We need a seal between a motor drive's case and the deck above it, on the underside of an outdoor robot where wheels throw up water.

Take the belly's side wall as datum, with "out" measured from it and "along" from the case's middle. The case's flat top reaches 44 mm out and 74 mm along each way. The deck's underside lies 2 mm above it. The deck has an opening from 1 to 25 mm out and 63 mm along each way, through which the drive's sockets pass; nothing may cover it. The side wall itself closes the fourth side.

The case is pushed up from below and then screwed sideways to the wall, so the seal has to stay on the case meanwhile. It sees no motion afterwards. We build 300 cases a year.

Three sides of the opening need a seal, so the gasket is a U whose ends butt against the side wall. I cut it by laser from self-adhesive closed-cell EPDM foam sheet: no tool is needed, and the adhesive holds it on the case while that is pushed up. The cells must be closed, since open ones would soak up the water and pass it on, even when squeezed.

The sheet is 3 mm thick. In the 2 mm gap it is squeezed by a third, which takes up small errors in the height of the case.

The inner edge runs 26 mm out and 64 mm along each way, 1 mm back from the opening, so the foam does not stand in the sockets' way. The band is 9 mm wide. Its outer edge, 35 mm out and 73 mm along, stays on the case's top. Corners are rounded, 3 mm inside and 6 mm outside. The two butt ends are bedded in sealant, since foam alone would press only lightly on the wall.

The model, in CadQuery:

```python
"""Case gasket. Lies on the case's flange, round three sides of the deck's opening; x runs outboard from the belly's side, which shuts the fourth."""

import cadquery as cq

BELLY_X = 78
GASKET_T = 3
CASE_GASKET_W = 9
DRIVE_SOCKETS = (122, 20, 19)
DRIVE_X = 91
DRIVE_PLAY = 2

DRIVE_HOLE = (DRIVE_SOCKETS[1] + 2 * DRIVE_PLAY, DRIVE_SOCKETS[0] + 2 * DRIVE_PLAY)

reach, half, w = DRIVE_X + DRIVE_HOLE[0] / 2 + 1 - BELLY_X, DRIVE_HOLE[1] / 2 + 1, CASE_GASKET_W
opening = (
    cq.Workplane("XY")
    .box(reach, 2 * half, GASKET_T, centered=(False, True, False))
    .edges("|Z and >X")
    .fillet(3)
)
gasket = (
    cq.Workplane("XY")
    .box(reach + w, 2 * (half + w), GASKET_T, centered=(False, True, False))
    .edges("|Z and >X")
    .fillet(6)
    .cut(opening)
)

result = gasket
```
